Both arms of a small fighting robot have a fork at the shoulder and one at the elbow, and each fork needs a rear plate that carries the pivot opposite the servo's horn: four a year. From the pivot axis, the plate is fixed to the 6 mm end of a block, 24 mm wide, with two M3 threads 22 mm away and 9 to each side; at the elbow a lip of the block begins 25 mm from the axis. The pivot runs in a plastic bush with a 6.06 mm shank to be pressed in from the inner side and an 8 mm flange that stays there, and a knock on the arm can put 60 N on it, across the plate's length or along the pivot.

Taken by this plate alone, a knock along the pivot is the worst: it bends the thickness at the screws with 60 N × 22 mm = 1.3 N m. Across 24 mm of 2 mm aluminium, less the two 3.2 mm holes, that is about 110 MPa, less than half of what 6061-T6 bears before it yields. The 2 mm also give the pressed bush its seat.

A flat plate with three holes is a laser job. The outline follows the block's 24 mm width at one end, stops square at 25 mm under the elbow's lip, and tapers to an 11 mm radius round the pivot.

A laser's edge is too rough and tapered for a press fit, so the pivot hole is reamed to 6 mm afterwards. A 0.3 mm lead-in on the inner side starts the bush straight. Tumbling takes off the burrs, since hands and leads touch these edges.

The model, in CadQuery:

```python
"""Arm rear."""

import math
import cadquery as cq

PLATE = 6
LEAD_IN = 0.3
CLEAR = {2: 2.2, 2.5: 2.7, 3: 3.2}
HORN_D = 22
HORN_T = 2
HORN_FACE = 16.5
HORN_UNDER = HORN_FACE - HORN_T
ARM_W, ARM_T, ARM_SPAN, ARM_REACH, ARM_SCREW_Y = 24, 2, 40, 22, 9
BUSH_D = 6
ARM_FRONT = HORN_UNDER - ARM_T  # the inner faces of an arm's fork, on its servo
ARM_REAR = ARM_FRONT - ARM_SPAN
ARM_HOLES = [(-ARM_REACH, k * ARM_SCREW_Y) for k in (-1, 1)]


def arm_plate(z):
    """A plate that ends round on the axis, its sides tangent to the round end."""
    r = HORN_D / 2
    x, y = -ARM_REACH - PLATE / 2, ARM_W / 2
    turn = math.atan2(y, x) - math.acos(r / math.hypot(x, y))
    tx, ty = r * math.cos(turn), r * math.sin(turn)
    return (
        cq.Workplane("XY", origin=(0, 0, z))
        .moveTo(x, -y)
        .lineTo(tx, -ty)
        .threePointArc((r, 0), (tx, ty))
        .lineTo(x, y)
        .close()
        .extrude(ARM_T)
    )


result = (
    arm_plate(ARM_REAR - ARM_T)
    .faces(">Z")
    .workplane(origin=(0, 0, ARM_REAR))
    .hole(BUSH_D)
    .faces(">Z")
    .edges(cq.selectors.RadiusNthSelector(0))
    .chamfer(LEAD_IN)
    .faces(">Z")
    .workplane(origin=(0, 0, ARM_REAR))
    .pushPoints(ARM_HOLES)
    .hole(CLEAR[3])
)
```
